The encoder at the back of our servo motor needs a lid that stands up to hosing and carries the feedback socket. Take the end shield's rear face as zero and the shaft as axis. Angles run anticlockwise from three o'clock, seen from behind the motor.

The shield offers a 164.96 mm spigot, 5 mm high, with a 1.5 mm O-ring, and M5 threads on a 186 mm circle at 60° and every 90°. On the same circle, at 30° and every 90°, stand M8 screw heads, 13 mm across and 8 mm high. Inside, the encoder and its wires reach 52 mm back, and a cable loop swings out to about 50 mm radius.

On top, a 30 mm square socket pedestal sits 88 mm above the axis, centred 20 mm back, with four M3 screws on a 23 mm square that must not open a leak. A cable plug, 20 x 4.3 mm, passes down through it. The cover may reach 100 mm back. We build 5,000 a year.

A closed cup with a socket land and screw ears comes out of one die in A380, leaving only the joint, the land and the holes to machine.

The cup ends 72 mm back with a 3.5 mm wall, which leaves about 16 mm behind the wires. Its mouth is bored to 165 mm, 5.5 mm deep, with a lead-in for the O-ring. Four ears, 7 mm thick, take the M5 screws. Pockets of 16 mm, 9 mm deep, clear the M8 heads by 1.5 mm all round.

The land is 46 mm wide and milled flat at 88 mm. Under the screws the roof is at least 7.5 mm thick, so the M3 holes, drilled 6 mm deep, stay blind. A 21 mm hole lets the plug through, so the cable can be soldered to its socket on the bench.

The fins run along the die's pull with 0.6° of draft and need no slides.

The part in build123d (millimetres):

```python
"""Rear cover, in the motor's coordinates: the shaft is Z, which runs rearward, Y is up, and the end shield's rear face lies at Z = 188."""

from functools import cache
from math import radians, tan
from build123d import *

FRAME = 180
TIE_R = 93
TIE_ANGLE = 30
STOCK = 0.6  # on die-cast faces that are machined
RIM_WALL = 2.8  # round cored pockets
DRAFT_OUT = 1.2
DRAFT_IN = 2
LEAD_IN = 0.5
TAP_DRILL = {3: 2.5, 4: 3.3, 5: 4.2, 8: 6.8}
CLEARANCE = {3: 3.4, 4: 4.5, 5: 5.5, 8: 9}
HOUSING_END = 177
RIB_DEPTH = 16
REGISTER_DEPTH = 5.5
SHIELD_END, COVER_END = 188, 260
COVER_R, COVER_WALL, COVER_EDGE = 80, 3.5, 5
COVER_BORE_D, COLLAR_H = 165, 8.5
FIN_R, FIN_T, FIN_STEP, SIDE_FINS, FIN_DRAFT = 86, 3.4, 5, 15, 0.6
TOP_FINS = (65, 70, 110, 115)
PAD_W, PAD_Y = 46, 88
PAD_ROOF, PAD_TAP, PAD_DRILL = 80.5, 5.2, 6
PLUG_HOLE_D = 21  # passes the encoder's plug, so that the harness is made on the bench
HEAD_RELIEF_D, HEAD_RELIEF_DEPTH = 16, 9  # round the heads of the frame screws
EAR_ANGLE, EAR_W, EAR_T, COVER_SCREW = 60, 13, 7, 5
SIGNAL, SIGNAL_Z = dict(side=30, height=22, bore=22, spacing=23, screw=3, foot=5.6, gasket=1), 208
UP = (Align.CENTER, Align.CENTER, Align.MIN)


def lean(depth, draft=DRAFT_IN):
    return depth * tan(radians(draft))


def section(points):
    """Half section through the axis, from (r, z), or (r, z, fillet) at a rounded corner."""
    with BuildSketch(Plane.XZ) as half:
        Polygon(*[p[:2] for p in points], align=None)
        for r, z, radius in (p for p in points if len(p) == 3):
            fillet(half.vertices().sort_by_distance((r, z, 0))[0], radius)
    return half.sketch


def on_top(y, z):
    """A plane that looks up, on the motor's centre line."""
    return Plane(origin=(0, y, z), x_dir=(1, 0, 0), z_dir=(0, 1, 0))


def register(r, mouth, way):
    """Outline of the bore that takes a spigot, with a lead-in for the O-ring."""
    return [(r + LEAD_IN, mouth), (r, mouth + way * 2 * LEAD_IN), (r, mouth + way * REGISTER_DEPTH)]


@cache
def cover_casting():
    foot, step, collar = SHIELD_END - STOCK, SHIELD_END + REGISTER_DEPTH - STOCK / 2, SHIELD_END + COLLAR_H
    length, inner, mouth, end = COVER_END - foot, COVER_R - COVER_WALL, (COVER_BORE_D - STOCK) / 2, COVER_END - COVER_WALL
    fins = [side + (k - (SIDE_FINS - 1) / 2) * FIN_STEP for side in (0, 180, 270) for k in range(SIDE_FINS)] + list(TOP_FINS)
    with BuildPart() as casting:
        revolve(section([(0, foot), (FIN_R + 0.3, foot), (FIN_R + 0.1, collar, 1), (COVER_R, collar), (COVER_R - lean(COVER_END - collar, DRAFT_OUT), COVER_END, COVER_EDGE),
                         (0, COVER_END)]), Axis.Z)
        with BuildSketch(Plane.XY.offset(foot)):
            with Locations([Rot(0, 0, angle) for angle in fins]), Locations((FIN_R, 0)):
                Rectangle(FIN_R - inner + COVER_EDGE, FIN_T, align=(Align.MAX, Align.CENTER))
        extrude(amount=length - 1, taper=FIN_DRAFT)
        # Flat land for the signal pedestal
        with BuildSketch(Plane.XY.offset(foot)):
            with Locations((0, PAD_Y + STOCK / 2 + lean(length, FIN_DRAFT))):
                Rectangle(PAD_W, PAD_Y - inner + 2 * COVER_EDGE, align=(Align.CENTER, Align.MAX))
        extrude(amount=length - 1, taper=FIN_DRAFT)
        # Ears for the cover's screws
        with BuildSketch(Plane.XY.offset(foot)):
            with PolarLocations((TIE_R + inner) / 2, 4, EAR_ANGLE):
                SlotCenterToCenter(TIE_R - inner, EAR_W)
        extrude(amount=EAR_T + STOCK, taper=DRAFT_IN)
        # The inside follows the land
        revolve(section([(0, foot), (mouth, foot), (mouth - lean(step - foot), step), (inner, step), (inner - lean(end - step, DRAFT_OUT), end, 2), (0, end)]),
                Axis.Z, mode=Mode.SUBTRACT)
        with BuildSketch(Plane.XY.offset(step)) as roof:
            Circle(mouth - STOCK / 2)
            Rectangle(PAD_W - 2 * RIM_WALL, PAD_ROOF, align=(Align.CENTER, Align.MIN), mode=Mode.INTERSECT)
            fillet(roof.vertices().group_by(Axis.Y)[1], 2)
        extrude(amount=end - step - 1, taper=1, mode=Mode.SUBTRACT)
    return casting.part


with BuildPart() as cover:
    add(cover_casting())
    # Joint face and register
    revolve(section([(0, HOUSING_END), (FRAME, HOUSING_END), (FRAME, SHIELD_END), *register(COVER_BORE_D / 2, SHIELD_END, 1), (0, SHIELD_END + REGISTER_DEPTH)]),
            Axis.Z, mode=Mode.SUBTRACT)
    with Locations(on_top(PAD_Y, SIGNAL_Z)):
        Box(PAD_W + 4, FRAME, COVER_WALL, align=UP, mode=Mode.SUBTRACT)
        Hole(PLUG_HOLE_D / 2, RIB_DEPTH)
        with GridLocations(SIGNAL["spacing"], SIGNAL["spacing"], 2, 2):
            CounterBoreHole(TAP_DRILL[SIGNAL["screw"]] / 2, SIGNAL["screw"] / 2, PAD_TAP, PAD_DRILL)
    with Locations((0, 0, SHIELD_END)), PolarLocations(TIE_R, 4, EAR_ANGLE):
        Hole(CLEARANCE[COVER_SCREW] / 2, RIB_DEPTH)
    # The collar is relieved at the frame screws
    with Locations((0, 0, SHIELD_END)), PolarLocations(TIE_R, 4, TIE_ANGLE):
        Hole(HEAD_RELIEF_D / 2, HEAD_RELIEF_DEPTH)

result = cover.part
```
